The rear castor of a small robot must rise and fall with the floor. This lever carries it. Positions in mm are from the pivot's axis, aft and up.

- Pivot: a level 6 mm pin across a fork 26.2 wide, which is closed 10 ahead of the axis. It turns in two plain bushes, 8 outside and 8 long, with 1 mm flanges.
- Castor: plate 62 × 44, long side across, its top face 7 below the axis and its centre 118 aft. M4 holes on 47 × 30. A ball race 29 across stands 0.6 proud of the plate.
- Spring: 19 outside, seated 5 above the axis. It stands round a fixed upright stem, 8 thick, 68 aft.
- Deck: its top lies 9 below the axis. A notch 74 wide begins 90 aft, and its edge is the lower stop.
- Travel: 8° up.
- Castor load: up to 150 N, touching the floor as far as 136 aft.
- 50 a year, indoors.

I make it a flat bar with a wide end, milled from 14 mm thick aluminium. The thickness leaves 3 mm of wall above and below the 8 mm bush bore. The underside lies on the castor's plate, 2 mm over the deck, and comes down on the notch's edge as the lower stop.

The bar is 24 mm wide, which with two bush flanges leaves 0.2 mm of play in the fork. It widens to 62 × 44 mm over the castor, with 8 mm blends.

The weakest place is the spring's hole. 150 N × 68 mm is 10.2 N m there. The 13 mm left beside the hole, 12 mm deep, gives 312 mm³ and 33 MPa.

That hole is 11 mm for an 8 mm stem, because the arm tilts round it. Hole and 20 mm spring seat lie 0.5 mm aft of the stem, as the arm swings forward when it rises. A recess 30 mm across and 1 mm deep clears the ball race. Four M4 threads take the castor.

The part in FreeCAD (millimetres):

```python
"""Castor arm. y runs aft from the pivot's axis; z = 0 is the underside, 7 below that axis."""

import FreeCAD as App
import Part
from FreeCAD import Vector

PITCH = {3: 0.5, 4: 0.7, 5: 0.8, 6: 1}


def four(x, y, about=(0, 0)):
    """The corners of a rectangle."""
    return [(about[0] + i * x, about[1] + j * y) for j in (-1, 1) for i in (1, -1)]


BREAK = 0.5  # lead-in chamfers
CASTOR_PLATE = (62, 44)
CASTOR_HOLES = four(23.5, 15)
REAR_CASTOR_Y, PIVOT_Y, SPRING_Y = 168, 50, 118
ARM_W = 24
ARM_T = 14
ARM_R = 3
ARM_BLEND = 8
ARM_L, SPRING_ARM = REAR_CASTOR_Y - PIVOT_Y, SPRING_Y - PIVOT_Y
ARM_PILOT, ARM_THREAD = (30, 1), 11  # recess for the castor's race; M4
BUSH_D = 8
SPRING_SEAT, SPRING_HOLE, SEAT_SHIFT = (20, 2), 11, 0.5  # both lie a little aft, as the arm swings forward along the post


def about(points, middle):
    return [(middle[0] + x, middle[1] + y) for x, y in points]


SIDES = (1, -1)
ARM_TAPS = about(CASTOR_HOLES, (0, ARM_L))


def uprights(shape, points):
    """The vertical edges that stand on the given points."""
    return [
        e for e in shape.Edges
        if e.BoundBox.ZLength > ARM_T / 2
        and any(abs(e.CenterOfMass.x - x) < 0.001 and abs(e.CenterOfMass.y - y) < 0.001 for x, y in points)
    ]


def arm_blank():
    """The pivot lies on y = 0."""
    width, length = CASTOR_PLATE
    bar = Part.makeBox(ARM_W, ARM_L, ARM_T, Vector(-ARM_W / 2, -ARM_T / 2, 0))
    plate = Part.makeBox(width, length, ARM_T, Vector(-width / 2, ARM_L - length / 2, 0))
    blank = bar.fuse(plate).removeSplitter()
    corners = four(width / 2, length / 2, (0, ARM_L)) + [(s * ARM_W / 2, -ARM_T / 2) for s in SIDES]
    blank = blank.makeFillet(ARM_R, uprights(blank, corners))
    return blank.makeFillet(ARM_BLEND, uprights(blank, [(s * ARM_W / 2, ARM_L - length / 2) for s in SIDES]))


seat_y = SPRING_ARM + SEAT_SHIFT
cuts = [
    Part.makeCylinder(SPRING_HOLE / 2, ARM_T, Vector(0, seat_y, 0)),
    Part.makeCylinder(SPRING_SEAT[0] / 2, SPRING_SEAT[1], Vector(0, seat_y, ARM_T - SPRING_SEAT[1])),
    Part.makeCylinder(ARM_PILOT[0] / 2, ARM_PILOT[1], Vector(0, ARM_L, 0)),
]
for x, y in ARM_TAPS:
    cuts.append(Part.makeCylinder((4 - PITCH[4]) / 2, ARM_T, Vector(x, y, 0)))
    cuts.append(Part.makeCylinder(4 / 2, ARM_THREAD, Vector(x, y, 0)))
cuts.append(Part.makeCylinder(BUSH_D / 2, ARM_W, Vector(-ARM_W / 2, 0, ARM_T / 2), Vector(1, 0, 0)))
for s in SIDES:
    cuts.append(Part.makeCone(BUSH_D / 2 + BREAK, BUSH_D / 2, BREAK, Vector(s * ARM_W / 2, 0, ARM_T / 2), Vector(-s, 0, 0)))

arm = arm_blank()
for tool in cuts:
    arm = arm.cut(tool)

result = arm
Part.show(result)
```
